- The pivot on which one eye of a small suspension damper turns. It has to be fixed firmly while the eye stays free.
- Datum: the flat aluminium face that it stands on, with an M3 thread square to it.
- Damper eye: bore 5 mm, width 4 mm, its middle 7 mm above the datum.
- On top: a washer 7 mm across under an M3 screw, tightened to 1.1 N m.
- Load: 67 N across the axis at the eye, from the spring at full travel; the eye swings a few degrees.
- Water, salt and grit.
- Eight in each robot, so 1,200 a year.

If the screw clamped the eye itself, the damper would bind. The bush carries the clamp force, and the eye turns round it.

The upper part is 4.94 mm across and 4.2 mm long, so a 4 mm eye has 0.2 mm of side play. A foot 7 mm across and 4.9 mm high puts the eye's middle at 7 mm. The bore is 3.1 mm.

The screw's full torque gives about 1.1 / (0.2 × 0.003) = 1,830 N. The washer, with its 3.2 mm hole, bears on 11.1 mm² of the top ring at about 165 MPa, too much for a plastic bush. Stainless 303 takes it, and passivating helps it to resist the salt.

The spring tips the foot with 67 × 7 = 470 N mm. The clamped 7 mm foot would start to open only at about 1,900 N mm. It is turned from bar, tumbled and passivated.

The model, in OpenSCAD:

```openscad
// Damper bush.

$fn = 96;

ARM_X = 90;
ARM_T = 8;
DAMPER_X = 79;
DAMPER_EYE = [7, 5, 4];
BUSH_D = 7;
EYE_PLAY = 0.2;
BUSH_FOOT = ARM_X - ARM_T / 2 - DAMPER_X - (DAMPER_EYE[2] + EYE_PLAY) / 2;
BUSH_L = BUSH_FOOT + DAMPER_EYE[2] + EYE_PLAY;

BUSH_PIN = DAMPER_EYE[1] - 0.06;
BUSH_BORE = 3.1;

eps = 0.01;

difference() {
    union() {
        cylinder(d = BUSH_D, h = BUSH_FOOT);
        cylinder(d = BUSH_PIN, h = BUSH_L);
    }
    translate([0, 0, -eps])
        cylinder(d = BUSH_BORE, h = BUSH_L + 2 * eps);
}
```
